- Holds a small servo in a pocket in a drone's foam wing or tail, so that the servo can be changed.
- Servo: body 30 x 31 mm and 10 thick, lying flat. Lugs 2 mm thick at mid-thickness, with 2.4 mm screw holes 38 mm apart, one beyond each end of the 30 mm length.
- The servo goes in and out from the open side of the pocket.
- Pocket: 48.4 x 34.4 mm, its floor 6 mm beyond the servo's middle plane.
- The lead leaves at the end opposite the output shaft and must be able to pass into the foam behind.
- Pushrod force up to 35 N, from 0.6 N m on a 17 mm arm, in both directions. It acts along the 30 mm length, 17 mm from the servo's middle plane on the pocket's open side, and 7.5 mm beyond the servo's shaft end.
- Dry, dusty, up to 35 °C.
- Four per aircraft: 1,200 a year.

Foam won't hold a screw, so the 35 N must be spread. A plate of 34 x 48 mm, 1 mm thick, is glued to the pocket's floor. Less the lead's notch it bonds on about 1,400 mm², and 35 N over that is 0.025 MPa on average. But the pushrod runs 17 + 6 = 23 mm from the glue, and those 0.8 N m pull at the plate's ends: over a section modulus of about 12,700 mm³ that is 0.06 MPa. It also runs about 23 mm to the side of the plate's middle, and this twist brings the shear at the corners to about 0.07 MPa. Moulded bead foam bears 0.2 MPa or more, so the plate is large enough.

The servo's back rests against the plate, 5 mm from its middle plane. Its lugs sit 4 mm short of the plate, so a block 4 mm high fills the gap under each. The blocks stand 30.6 mm apart, which locates the 30 mm body with 0.3 mm at either end. Each has a 1.7 mm hole, right through block and plate, for a 2.2 mm tapping screw.

A notch in one long edge, 9 mm deep and 22 mm wide, lets the lead through. I sinter the frame in nylon: it takes tapping screws well, and many small frames fit into one build.

CAD program (FreeCAD, mm):

```python
"""Servo frame."""

import FreeCAD as App
import Part
from FreeCAD import Vector

PILOT = 1.7
SERVO_LUGS = 38

plate = Part.makeBox(34, 48, 1, Vector(-17, -24, 5))
corners = [e for e in plate.Edges if abs(e.BoundBox.ZLength - 1) < 0.01]
plate = plate.makeFillet(2, corners)
plate = plate.cut(Part.makeBox(10, 22, 3, Vector(-18, -11, 4)))  # the lead's way

blocks = []
holes = []
for side in (-1, 1):
    y = side * (SERVO_LUGS + 0.3) / 2
    blocks.append(Part.makeBox(10, 7.7, 4, Vector(-5, y - 7.7 / 2, 1)))
    holes.append(Part.makeCylinder(PILOT / 2, 7, Vector(0, side * SERVO_LUGS / 2, 0)))

result = plate.multiFuse(blocks).removeSplitter().cut(holes)
Part.show(result)
```
